- Job: shut the window through which a signal lead plugs into a motor's encoder, and hold that lead.
- Datum: the flat seat on the encoder cover, and the line through two M2.5 threads, 10.2 either side of centre.
- The seat is 32 wide and runs from 16.4 ahead of the line to 8.6 behind.
- Window: 11.4 wide, 5 long, its centre 0.7 behind the line. The plug's pull tab, 7.2 wide, rises 8.4 above the seat, about 2 to 3 behind the line, and must not back out.
- Lead: 6.2, leaving forward with its axis 4.7 above the seat. Its grommet is 8 wide; the collar is 12.4 wide at the foot, 9 at the top, 7.6 high and 2.5 long.
- Gasket 0.8 thick, to be squeezed to 0.6.
- 50 N pull, splashes, 85 °C. Height limit 15. 12,000 a year.

The plug's tab fixes the height. With a 1.6 mm roof and 0.4 mm of air over the tab, the cap is 9.8 mm high and stands 10.4 mm above the seat on its gasket.

It is moulded in PBT-GF30 V0, which stands 85 °C, and parted on the gasket face. The plan is 19.5 mm long and 30.4 mm wide at the foot, tapering to a nose where the lead leaves. The sides lean inward, so the 4.8 mm counterbores for the screw heads break out through them.

The lead's arch is open below and 7.7 mm wide, so it grips the 8 mm grommet as the cap goes down. Front wall and cross wall trap the collar, which takes the pull off the plug. The cross wall also presses grommet and gasket on the seat.

Two rectangular feet, 0.6 mm high, stand outboard of the screws. They stop the gasket at its height and keep the screws from bending the cap's edges down.

The model, in CadQuery:

```python
"""Encoder cap. x runs rearward from the foot of the nose, which lies 12.8 ahead of the line through the threads; z = 0 is the cap's underside, 0.6 above the seat."""

import math
import cadquery as cq

GASKET_GAP = 0.6
DRAFT = 1
PAD_W = 32  # seat of a cable cap
CAP_WALL = 1.6
POWER_CAP_H = 11
SIGNAL_CAP_H = 9.8
SIGNAL_NOSE_H = 8.9
SIGNAL_CAP_FOOT = (0, 9.2, 7, 15.2, 19.5, 6)  # nose x and half width, shoulder x and half width, back x and radius
SIGNAL_CAP_TOP = (0.4, 4.4, 6.1, 10.2, 17.2, 3.5)
SIGNAL_SCREW_AT, SIGNAL_SINK_D, SIGNAL_SEAT, SIGNAL_HOLE = (12.8, 10.2), 4.8, 2.2, 2.9
SIGNAL_FOOT, SIGNAL_FOOT_AT = (3.8, 2.9), 13.2
CABLE_H = 4.1
GROMMET_W = 8
GROMMET_SQUEEZE = 0.15
SIGNAL_WALL = (4.6, 6.2)


def mirrored(points):
    """A corner list below the x axis, and its image above."""
    return [*points, *[(x, -y) for x, y in reversed(points)]]


def rounded_rect(width, height, radius):
    return cq.Sketch().rect(width, height).vertices().fillet(radius).reset()


def pin(d, z0, z1, draft):
    """A drafted pin or boss, d across at z0; a positive draft narrows it toward z1."""
    end = d / 2 - abs(z1 - z0) * math.tan(math.radians(draft))
    return (
        cq.Workplane("XZ")
        .polyline([(0, z0), (d / 2, z0), (end, z1), (0, z1)])
        .close()
        .revolve(360, (0, 0), (0, 1))
    )


def signal_cap_outline(plan, inset=0):
    nose_x, nose_y, shoulder_x, shoulder_y, back, radius = plan
    corners = mirrored([
        (nose_x + inset, inset / 2 - nose_y),
        (shoulder_x + inset / 2, inset - shoulder_y),
        (back - inset, inset - shoulder_y),
    ])
    return (
        cq.Sketch()
        .polygon([*corners, corners[0]])
        .vertices("(>Y or <Y) and (not >X)").fillet(1.5).reset()
        .vertices("<X").fillet(0.6).reset()
        .vertices(">X").fillet(radius - inset).reset()
    )


def both_sides(point):
    return [(point[0], -point[1]), point]


def arch(width, length):
    """A grommet's seat, along the cable from x = 0."""
    return (
        cq.Workplane("YZ")
        .moveTo(-width / 2, 0)
        .lineTo(-width / 2, CABLE_H)
        .threePointArc((0, CABLE_H + width / 2), (width / 2, CABLE_H))
        .lineTo(width / 2, 0)
        .close()
        .extrude(length)
    )


def cross_wall(start, end):
    return (
        cq.Workplane("XY")
        .center((start + end) / 2, 0)
        .rect(end - start, 2 * PAD_W)
        .extrude(POWER_CAP_H, taper=-0.5)
    )


def signal_cap_body(inset):
    foot = signal_cap_outline(SIGNAL_CAP_FOOT, inset)
    top = signal_cap_outline(SIGNAL_CAP_TOP, inset)
    body = (
        cq.Workplane("XY")
        .placeSketch(foot, top.moved(cq.Location((0, 0, SIGNAL_CAP_H))))
        .loft(ruled=True)
    )
    nose = cq.Plane(
        origin=(0, 0, SIGNAL_NOSE_H),
        xDir=(0, 1, 0),
        normal=(SIGNAL_NOSE_H - SIGNAL_CAP_H, 0, SIGNAL_CAP_TOP[2]),
    )
    body = body.cut(cq.Workplane(nose).workplane(offset=-0.8 * inset).rect(100, 100).extrude(20))
    if inset:
        body = body.cut(cq.Workplane("XY").workplane(offset=SIGNAL_CAP_H - inset).rect(100, 100).extrude(20))
    return body


def signal_cap_room():
    x, y = SIGNAL_SCREW_AT
    boss = SIGNAL_SINK_D + 2.6
    bosses = (
        cq.Workplane("XY")
        .pushPoints(both_sides((x + 5, y + 5)))
        .placeSketch(rounded_rect(boss + 10, boss + 10, 2))
        .extrude(SIGNAL_CAP_H, taper=-DRAFT)
    )
    return (
        signal_cap_body(CAP_WALL)
        .cut(bosses)
        .cut(cross_wall(*SIGNAL_WALL))
        .union(arch(GROMMET_W - 2 * GROMMET_SQUEEZE, SIGNAL_WALL[1] + 0.5))
    )


cap = signal_cap_body(0).cut(signal_cap_room())

sink = pin(SIGNAL_SINK_D, SIGNAL_SEAT, SIGNAL_CAP_H, -DRAFT)
for x, y in both_sides(SIGNAL_SCREW_AT):
    cap = cap.cut(sink.translate((x, y, 0)))
cap = cap.cut(
    cq.Workplane("XY")
    .pushPoints(both_sides(SIGNAL_SCREW_AT))
    .circle(SIGNAL_HOLE / 2)
    .extrude(SIGNAL_CAP_H, both=True)
)

# the feet limit the gasket's squeeze
feet = (
    cq.Workplane("XY")
    .pushPoints(both_sides((SIGNAL_SCREW_AT[0], SIGNAL_FOOT_AT)))
    .placeSketch(rounded_rect(*SIGNAL_FOOT, 0.5))
    .extrude(-GASKET_GAP)
)

result = cap.union(feet)
```
